Two sides of a spacecraft carry a solar wing's drive. Each side is a sandwich: a 12 mm honeycomb core with this skin bonded on both faces. Sizes are in mm, across and up from the wing's axis.
- Eight M5 screws at ±200 across, at heights -560, -225, 115 and 450.
- A drive nose 90 in diameter passes at the origin. Its flange is held by six M4 inserts in the core, on a radius of 57, the first on the horizontal.
- The overhung wing loads that flange with 50 N m.
- Four upturned heat pipes, 12 wide, stand at ±125 across, from -573 to -341 and from -88 to 144. The finished side must slide on over them from outside.
- The body's feet end at -636, its top is at 480, and its corners are at ±236.
- Four a year.

Everything here is an outline and holes in a flat sheet, so I cut it by laser from 0.5 mm 5052-H32. In a sandwich the two thin skins carry bending as pull and push; the core keeps them apart.

The sheet is 440 × 1,114 mm. It starts 2 mm above the feet, ends level with the body's top, and leaves 20 mm outside the screw rows.

The drive's hole is 90.5 mm, 0.25 clear all round. The wing's 50 N m puts 2 × 50/(6 × 0.057) = 290 N on the worst M4 screw. That goes into the core's inserts, so the skin only needs 4.5 mm clearance holes there.

Small holes for the heat pipes would trap the side behind their upturned legs. Four slots of 16 × 242 mm let it pass straight over them, with 2 mm at each flank, and have 2 mm corner radii.

The pattern is the same left and right, so one drawing serves both faces and both sides.

The part in FreeCAD (millimetres):

```python
"""Drive panel skin."""

import math
import FreeCAD as App
import Part
from FreeCAD import Vector

RING_TOP = 1110
WING_Z, BODY_H = 1780, 1150
BODY_FOOT = RING_TOP - WING_Z
BODY_TOP = BODY_FOOT + BODY_H
SIDE_SKIN, SIDE_HALF = 0.5, 220
SIDE_SCREW_U, SIDE_SCREW_ROWS = 200, (-560, -225, 115, 450)
FOOT_H = 34
SIDE_BOTTOM = BODY_FOOT + FOOT_H + 2
DECK_SKIN, DECK_CORE, LOWER_CORE = 1, 23, 48  # the lower deck carries all the fuel and oxidiser
DECK_T, LOWER_T = DECK_CORE + 2 * DECK_SKIN, LOWER_CORE + 2 * DECK_SKIN
LOWER_DECK = -610
MIDDLE_DECK = -100
PIPE = 12
PIPE_BEND = 36
PIPE_LEG = 190
PIPE_DECKS = {"Lower deck": LOWER_DECK + LOWER_T, "Middle deck": MIDDLE_DECK + DECK_T}  # the deck's top
LOOP_U = 125
NOSE_D = 90
DRIVE_SCREW_R = 57
CLEAR = {4: 4.5, 5: 5.5}


def polar(r, angle):
    return r * math.cos(math.radians(angle)), r * math.sin(math.radians(angle))


def circle_of(r, count, start=0):
    return [polar(r, start + 360 * k / count) for k in range(count)]


def slab(outline, z0, z1, outside=0):
    """Extrudes an outline from z0 to z1, with a radius on its proud corners."""
    points = [Vector(x, y, z0) for x, y in outline]
    solid = Part.Face(Part.makePolygon(points + points[:1])).extrude(Vector(0, 0, z1 - z0))
    if outside:
        upright = [e for e in solid.Edges if abs(e.CenterOfMass.z - (z0 + z1) / 2) < 1e-6]
        solid = solid.makeFillet(outside, upright)
    return solid


def pierce(shape, holes, z0, z1):
    """Holes (x, y, diameter) from z0 to z1."""
    return shape.cut([Part.makeCylinder(d / 2, z1 - z0, Vector(x, y, z0)) for x, y, d in holes])


def sized(points, d):
    return [(x, y, d) for x, y in points]


def plate(outline, thickness, holes, windows):
    part = pierce(slab(outline, 0, thickness), holes, 0, thickness)
    return part.cut([slab(window, 0, thickness, outside=2) for window in windows])


SIDE_OUTLINE = [(-SIDE_HALF, SIDE_BOTTOM), (SIDE_HALF, SIDE_BOTTOM), (SIDE_HALF, BODY_TOP), (-SIDE_HALF, BODY_TOP)]
SIDE_SCREWS = [(u, h) for u in (-SIDE_SCREW_U, SIDE_SCREW_U) for h in SIDE_SCREW_ROWS]
PIPE_SLOTS = [[(way * LOOP_U + x, h) for x, h in ((-8, low), (8, low), (8, high), (-8, high))]
              for top in PIPE_DECKS.values() for low, high in [(top - PIPE - 4, top + PIPE_BEND + PIPE_LEG)] for way in (-1, 1)]

holes = sized(SIDE_SCREWS, CLEAR[5]) + [(0, 0, NOSE_D + 0.5)]
inserts = sized(circle_of(DRIVE_SCREW_R, 6), CLEAR[4])

result = plate(SIDE_OUTLINE, SIDE_SKIN, holes + inserts, PIPE_SLOTS)
Part.show(result)
```
